Waves wash over the deck hatch of an unattended boat, and this seal keeps them out between a screwed lid and the raised frame round the hatch. The frame's flat top is 21 mm wide round an opening of 392 × 2,100 mm. From the hatch's centre, 26 M6 screws stand at ±207 mm in eleven rows 200 mm apart, and at ±100 mm on the two ends, ±1,061 mm along. Each passes a round spacer, 10 mm across and 4 mm high, on which the lid comes to rest. The lid is opened for service and must seal again. Yearly need: 100.

Since the spacers fix the closed gap at 4 mm, the free thickness alone sets the squeeze. I choose 6 mm closed-cell foam, which is pressed by a third. That leaves 2 mm of travel to follow a lid that bows between screws 200 mm apart, and the spacers stop anyone from crushing the foam flat.

The gasket is cut flat from sheet as one closed frame, 434 × 2,142 mm outside, so there is no corner joint to leak. It uses the full 21 mm of the frame's top. The holes are 10 mm, to fit round the spacers, and 6 mm of unbroken foam remains on the hatch side of each.

CAD program (CadQuery, mm):

```python
"""Lid gasket, lying on z = 0. y runs aft from the boat's stem, so the hatch's centre is at x = 0, y = 2010."""

import cadquery as cq

COAMING_W = 21
HATCH_X, HATCH_Y = 196, (960, 3060)
GASKET = 6
LID_SCREW_X, LID_SCREW_PITCH, LID_SCREWS_A_SIDE = 207, 200, 11
LID_END_SCREW_X, LID_END_SCREW_Y = 100, (949, 3071)
SIDES = (1, -1)  # port, starboard

LID_MID = (HATCH_Y[0] + HATCH_Y[1]) / 2
LID_SCREWS = [*((side * LID_SCREW_X, LID_MID + (k - (LID_SCREWS_A_SIDE - 1) / 2) * LID_SCREW_PITCH) for side in SIDES for k in range(LID_SCREWS_A_SIDE)),
              *((side * LID_END_SCREW_X, y) for y in LID_END_SCREW_Y for side in SIDES)]

thickness = GASKET
holes = 10


def hatch(margin=0.0):
    return (
        cq.Workplane("XY", origin=(0, LID_MID, 0))
        .rect(2 * (HATCH_X + margin), HATCH_Y[1] - HATCH_Y[0] + 2 * margin)
        .extrude(thickness)
        .edges("|Z")
        .fillet(10 + margin / 2)
    )


screw_holes = cq.Workplane("XY").pushPoints(LID_SCREWS).circle(holes / 2).extrude(thickness)

result = hatch(COAMING_W).cut(hatch()).cut(screw_holes)
```
